Two parallel rods pull this cap against the end of a die spring in a walking foot. The spring's end face is the datum: 20 mm outside, 10 mm in the bore. The rods are 3 mm in diameter, lie 12.8 mm to either side of the spring's axis, and carry M3 nuts, 5.5 mm across flats, beyond the cap. Inside the spring, a fixed 9.8 mm post ends 11.3 mm from the datum; the cap must land on it after 7.3 mm of travel. The surrounding tunnel leaves 17 mm to either side of the axis and 11 mm above and below. Each step brings 1.1 kN, and a stumble up to 2.8 kN. Make 50 a year for a foot in which weight matters.

The cap is a short beam: the spring pushes near the middle and the rods pull at the ends. It is milled from 7075 plate, spigot side first.

A disc 20 mm across and 3.8 mm thick covers the whole end of the spring. Only the rods need more width, so a narrow yoke, 31 × 7.8 mm and 4.6 mm thick, runs across it, which saves the weight of a full plate. The 3.2 mm holes let the cap slide over the rods, and the nuts bear on the yoke.

The spigot is 9.8 mm across to centre the spring, and 11.3 − 7.3 = 4 mm long, so that it lands on the post at the right travel. Bending is greatest beside it. Counting the disc alone, 17.3 × 3.8 mm, a step gives 550 N × 7.8 mm / 41.6 mm³ = 103 MPa. A stumble gives about 265 MPa, still well below the alloy's yield of about 500 MPa.

The model, in OpenSCAD:

```openscad
// Spring cap.

$fn = 96;

TIE_D = 3;
TIE_Y = 12.8;
SPRING_D = 20;
SPIGOT_D = 9.8;
SPIGOT_L = 4;
CAP_DISC = 3.8;
YOKE_T = 4.6;
YOKE_Y = 15.5;
YOKE_Z = 3.9;

eps = 0.01;
spigot = SPIGOT_D / 2;

// The plane (y, z) at x, facing +x, away from the spring.
module across(x) {
    translate([x, 0, 0]) rotate([90, 0, 90]) children();
}

// Revolves corners (radius, distance along the axis) about X.
module turned(section) {
    across(0) rotate_extrude() polygon(section);
}

module yoke_outline(r = 0.6) {
    offset(r = r) square([2 * (YOKE_Y - r), 2 * (YOKE_Z - r)], center = true);
}

difference() {
    union() {
        turned([
            [0, -SPIGOT_L],
            [spigot - 0.8, -SPIGOT_L],
            [spigot, 0.8 - SPIGOT_L],
            [spigot, 0],
            [SPRING_D / 2, 0],
            [SPRING_D / 2, CAP_DISC],
            [0, CAP_DISC]
        ]);
        across(0) linear_extrude(YOKE_T) yoke_outline();
    }
    for (side = [1, -1])
        across(-eps) translate([side * TIE_Y, 0, 0])
            cylinder(d = TIE_D + 0.2, h = YOKE_T + 2 * eps);
}
```
